- Carries a limit switch inside a flameproof cable box. One design serves three places: two switches sense the box lids, and one senses a stop button.
- Switch: 50 long, 30 wide and 32 high, with its plunger at one end. Two M4 x 40 screws pass down through it, 20 apart across its middle, with 1.7 of washers under their heads.
- Datum: inner face of the box's side wall, upright steel 15 thick. No hole may be made in it.
- Lid switch: its middle is 20 from the wall and 33 from the shut lid, and its plunger points along the wall to the lid.
- Stop switch: its middle is 58 from the wall, and its plunger points at the wall.
- In one box both kinds share a wall, at nearly the same height, with their middles 81 apart along it.
- Plunger force: 5 N. Haulage jolts the box.
- 600 a year.

With 5 N to carry, geometry decides this part, not strength. It is a plain piece of S235 flat bar, 85 x 40 x 8 mm, sawn, drilled and tapped. It is welded to the wall, which needs no hole.

The two threads sit off centre, 58 mm from one end and 27 from the other, so that one piece fits all three places:

- At the stop button the long end meets the wall, and the bracket stands out as a shelf.
- At a lid the 40 mm width puts the switch's middle 20 from the wall, and the long edge is welded. The short end stays 6 mm off the shut lid.
- Where both share a wall, 81 - 58 - 20 leaves 3 mm between them.

The 27 mm end also supports the whole 50 mm case, with 2 mm to spare. The 8 mm thickness takes the 6.3 mm of screw that comes through the switch, so no nut has to be held underneath.

CAD program (build123d, mm):

```python
"""Switch bracket.

The origin lies on the top face, under the switch's middle and midway between the threads.
The wall's inner face is at x = 58 for the stop switch, and at y = -20 for a lid switch, whose lid is toward -x.
"""

from build123d import *

BOX_T = 15
BUTTON_TRAVEL = 6
BUTTON_TAIL = 34
SWITCH_L = 50
SWITCH_HOLES = 20
SWITCH_OUT = 12
BRACKET_L = 85
BRACKET_W = 40
BRACKET_T = 8
SWITCH_PRESSED = 4
SWITCH_SET_BACK = SWITCH_L / 2 + SWITCH_OUT - SWITCH_PRESSED  # from a shut lid to the middle of its switch
SIDES = (-1, 1)


def drill(plane, spots, d, depth=None):
    """Holes in the piece being built, through or to a depth under the plane."""
    with Locations(*[plane.location * Pos(u, v) for u, v in spots]):
        if depth:
            Cylinder(d / 2, depth, align=(Align.CENTER, Align.CENTER, Align.MAX), mode=Mode.SUBTRACT)
        else:
            Hole(d / 2)


SWITCH_SCREWS = [(0, s * SWITCH_HOLES / 2) for s in SIDES]
BRACKET_FRONT = BUTTON_TAIL + BUTTON_TRAVEL + SWITCH_SET_BACK - BOX_T

with BuildPart() as part:
    with Locations((BRACKET_FRONT, 0, 0)):
        Box(BRACKET_L, BRACKET_W, BRACKET_T, align=(Align.MAX, Align.CENTER, Align.MAX))
    drill(Plane.XY, SWITCH_SCREWS, 4)

result = part.part
```
